A sliding door on a storage cabinet is balanced by weights on wire ropes. This part carries the left rope's pulley and the stop that the door meets when fully up.

Sideways distances run from the opening's edge, outward positive; heights from the floor.

- Jamb: its flat 2 mm web ends at 2,108 mm. At the opening's edge it is folded forward, with the bend reaching to +6 mm.
- Door guide: 16 mm deep into the opening, up to 2,102 mm.
- Door: its back runs 10 mm in front of the web's front face. Fully up, its top is at 2,128 mm.
- Rope: comes up from the door at −17 mm. The pulley has 28 mm radius and an M8 stud. The weight hangs beyond it.
- Stop: M8 stud, at −40 mm and 2,138 mm.
- Load: two rope pulls of 76 N on the pulley, and the push of a 15 kg door raised by hand.
- 300 a year.

The pulley belongs above the jamb and the stop beside it, inside the opening. One plate that stands on the jamb's web and reaches past both carries the two studs at a fixed distance.

The rope sets the pulley's centre: −17 + 28 = +11 mm, at 2,195 mm, clear above the jamb. The plate is 121 × 145 mm. Its lower outer part overlaps the web by 33 mm in height and 50 mm in width, and is welded there. A notch, 23 mm wide and 36 mm high, goes over the jamb's fold and the guide, with 1 mm to the guide and 3 mm above the jamb.

Rope pull is only 152 N, so strength doesn't set the thickness. The studs do: 8 mm gives M8 one diameter of thread, and keeps the pulley from leaning. It leaves 2 mm to the door's back, which passes in front of the plate.

S235 is laser-cut to outline, then drilled and tapped, and welded on before coating.

CAD program (FreeCAD, mm):

```python
"""Left pulley plate. The origin is at the opening's edge, 2195 above the floor, on the face that lies on the jamb's web.
Outward from the opening is -x, up is +y, and +z points to the front."""

import FreeCAD as App
import Part
from FreeCAD import Vector

JAMB_T = 2
JAMB_TOP = 2108
DOOR_Z = 1520
DOOR_H = 608
DOOR_GUIDE_DEEP = 16
PULLEY_R, PULLEY_Z, ROPE_U = 28, 2195, -17
PULLEY_U = {-1: [ROPE_U + PULLEY_R], 1: [ROPE_U + PULLEY_R, 245]}
PULLEY_PLATE_T, PULLEY_PLATE_Z, BUFFER_U, BUFFER_D, DOOR_SENSOR = 8, (2075, 2220), -40, 20, (-45, 2098)

BUFFER_Z = DOOR_Z + DOOR_H + BUFFER_D / 2
side = -1

holes = [*[(u, PULLEY_Z, 8) for u in PULLEY_U[side]], (BUFFER_U, BUFFER_Z, 8), *[(*DOOR_SENSOR, 12)] * (side > 0)]  # two M8 here; the M12 x 1 for a door sensor is only in the right-hand plate

start, end, (low, top) = BUFFER_U - 25, PULLEY_U[side][-1] + 45, PULLEY_PLATE_Z
outline = [(start, low), (-DOOR_GUIDE_DEEP - 1, low), (-DOOR_GUIDE_DEEP - 1, JAMB_TOP + 3), (3 * JAMB_T, JAMB_TOP + 3), (3 * JAMB_T, low), (end, low), (end, top), (start, top)]
points = [Vector(side * u, z - PULLEY_Z, 0) for u, z in outline[::side]]
part = Part.Face(Part.makePolygon(points + points[:1])).extrude(Vector(0, 0, PULLEY_PLATE_T))
for u, z, d in holes:
    part = part.cut(Part.makeCylinder(d / 2, PULLEY_PLATE_T + 2, Vector(side * u, z - PULLEY_Z, -1)))

result = part
Part.show(result)
```
